In a quadcopter's canister holder, two fingers swing on pins between two plastic walls, and two more pins stop them. One piece should serve for both. Datum: the rear wall's outer face, on the pin's axis; distances forward, in mm.
- Rear wall 0 to 2.6, gap to 17.6, front wall to 20.2. The walls' holes are 6.2 across.
- Behind the rear wall is a hexagon pocket, 8.2 across flats and 1.5 deep.
- A finger's hub is 14.6 long, with 0.2 free at each wall, and swings 44°. Its plastic bore is 6.1 at the narrowest.
- The pin goes in from behind and is secured from the front. Tightening mustn't squeeze the walls onto the finger.
- Worst load: 300 N sideways at mid-gap, with a finger jammed and the drive stalled.
- Runs without seals, outdoors; 20,000 a year.

A pin 5.98 mm across runs freely in the finger's bore. Taken as a beam on the walls' middles, 17.6 mm apart, it sees at most about 150 × 8.2 / 16.8 = 73 MPa at the end of its thread. Stainless steel 303 carries that easily, doesn't rust in the bare bearing and cuts well.

I turn it from 8 mm hexagon bar, so the head needs no milling. The head is 1.5 mm thick and fills the pocket's depth, which keeps the pin from turning while its screw is tightened.

Under the head the shank is 20.2 mm long, exactly the two walls and the gap. The front screw's head therefore comes up against the pin's end. Where the moulding is a little wider than the pin is long, the screw draws the walls in by that difference and no more. The hub's play is then the shank less both walls and the hub, nominally 0.4 mm, and the walls' draft takes 0.1 of it at the hub's upper edge. With the shank turned to 20.2 +0.1/0, each wall moulded to ±0.05 and the hub to ±0.1, at least 0.4 − 0.1 − 2 × 0.05 − 0.1 = 0.1 mm is left, so the finger stays free. The pin's front end has an M4 thread 9.5 mm deep, enough for an 8 mm screw, and a 0.4 mm bevel that leads the pin through wall, finger and wall.

The part in CadQuery (millimetres):

```python
"""Holder axle. Pivot or stop of a finger. It goes through both walls from behind; its hexagon lies in the pocket behind the rear wall and keeps it from turning with its screw. Z points forward from the head's rear face, which lies 1.5 behind the rear wall's outer face."""

import math
import cadquery as cq

HOLDER_GAP = 15
WALL_T = 2.6
AXLE_D = 6
AXLE_HEAD, AXLE_HEAD_T, AXLE_THREAD, AXLE_PLAY = 8, 1.5, 9.5, 0.02
AXLE_L = HOLDER_GAP + 2 * WALL_T + AXLE_HEAD_T

r = (AXLE_D - AXLE_PLAY) / 2
axle = (
    cq.Workplane("XY")
    .polygon(6, AXLE_HEAD / math.cos(math.pi / 6))
    .extrude(AXLE_HEAD_T)
    .faces(">Z").workplane()
    .circle(r)
    .extrude(AXLE_L - AXLE_HEAD_T)
    .faces(">Z").chamfer(0.4)
    .faces(">Z").workplane()
    .hole(4, AXLE_THREAD)  # M4
    .faces(">Z").workplane()
    .hole(3.3, AXLE_THREAD + 2)
)

result = axle
```
